This shaft carries the drive for a robot's wrist pitch through the forearm, at up to 4,180 rpm and 3 N·m. Distances are from its front end.

- 0–17: mitre gear, bore 19, 2 mm key.
- 17–31: ball bearing, bore 20, pressed on.
- 108–115: ball bearing, bore 20, slid on.
- 85–93 and 123–128: lip seals for 20 mm.
- 727.5–752.5: belt pulley on its own bearing, bore 19, 2 mm keyway. The shaft must slide in it and pull out forwards.

Another drive tube, bore 22, surrounds it. A 9.5 mm rod turns inside, on small bearings in rubber jackets that need a 15 mm bore. A 9 × 16 × 3 seal for the rod fits in the front end. The forearm is aluminium and warms by 30 K. We need 400 a year.

Whirling, not torque, sets the size. At 3 N·m even the 19 mm ends see only about 4 MPa of plain torsion. The free span is 612 mm. A steel tube of 20 × 15 mm that also carries the rod has EI = 1,127 N·m² and 1.64 kg/m, so π²√(EI/m)/L² gives about 6,600 rpm against 4,180. It leaves 1 mm inside the outer tube.

It is turned from drawn 42CrMo4 tube, 752 mm long, which comes with its 15 mm bore; a lathe can't bore that deep. The steel can be induction hardened and ground where the seals run, from 80 to 135 mm.

Only the front seats are tight. The rear end is 18.98 mm with a keyseat 16 long, so it slides in the pulley; heat asks for 11×10⁻⁶ × 750 × 30 = 0.25 mm. Its tip tapers to find seals and pulley. The keyseats are 1.2 mm deep and leave 0.8 mm of wall. The front bore opens to 16 mm for the rod's seal.

The part in CadQuery (millimetres):

```python
"""Pitch tube."""

import cadquery as cq

LEAD = 0.5  # lead-in chamfer
TIGHT = 0.02  # a pressed shaft is this much over its bore
K5 = 0.006
PUSH = 0.01  # play of a bearing that is slid on by hand
PILOT = 0.02  # play of a tube's rear end in its pulley
ROD_KEY_W, ROD_KEY_LENGTH, ROD_KEY_SUNK = 2, 8, 1.2  # DIN 6885
ROD_SEAL_OUTSIDE, ROD_SEAL_WIDTH = 16, 3
NECK_BEARING_WIDTH = 14
d, bore, end_d = 20, 15, 19
front_x, rear_x = -641, 111
front_end, rear_end = 17, 26.5
key_at = 9.5  # key_at runs from an end to the middle of its key
SLIDING_KEY = 16
TIP_LENGTH = 2.5
TIP_TAPER = 1.5


def key_seat(length, z):
    """A shaft's keyseat toward +x."""
    return (
        cq.Workplane("YZ", origin=(end_d / 2 - ROD_KEY_SUNK, 0, z))
        .slot2D(length, ROD_KEY_W - TIGHT, 90)
        .extrude(ROD_KEY_W)
    )


# Only seats that are pressed on the bench are tight; a tube's rear end slides, and its tapered tip finds the seals and the pulley.
length = rear_x - front_x
shoulder, sliding = length - rear_end, d - PUSH
front, rear = end_d + TIGHT, end_d - PILOT
journal, end = d + K5, front_end + NECK_BEARING_WIDTH

outside = [
    (front - 2 * LEAD, 0),
    (front, LEAD),
    (front, front_end),
    (journal, front_end),
    (journal, end),
    (sliding, end),
    (sliding, shoulder - TIP_TAPER),
    (rear, shoulder),
    (rear, length - TIP_LENGTH),
    (rear - TIP_TAPER, length),
]
inside = [
    (ROD_SEAL_OUTSIDE + LEAD, 0),
    (ROD_SEAL_OUTSIDE, LEAD),
    (ROD_SEAL_OUTSIDE, ROD_SEAL_WIDTH + 0.2),
    (bore, ROD_SEAL_WIDTH + 0.2),
    (bore, length),
]

result = (
    cq.Workplane("XZ")
    .polyline([(diameter / 2, z) for diameter, z in outside + inside[::-1]])
    .close()
    .revolve(360, (0, 0, 0), (0, 1, 0))
    .cut(key_seat(ROD_KEY_LENGTH, key_at))
    # The long key on which a tube slides in its pulley
    .cut(key_seat(SLIDING_KEY, length - TIP_LENGTH - LEAD - SLIDING_KEY / 2))
)
```
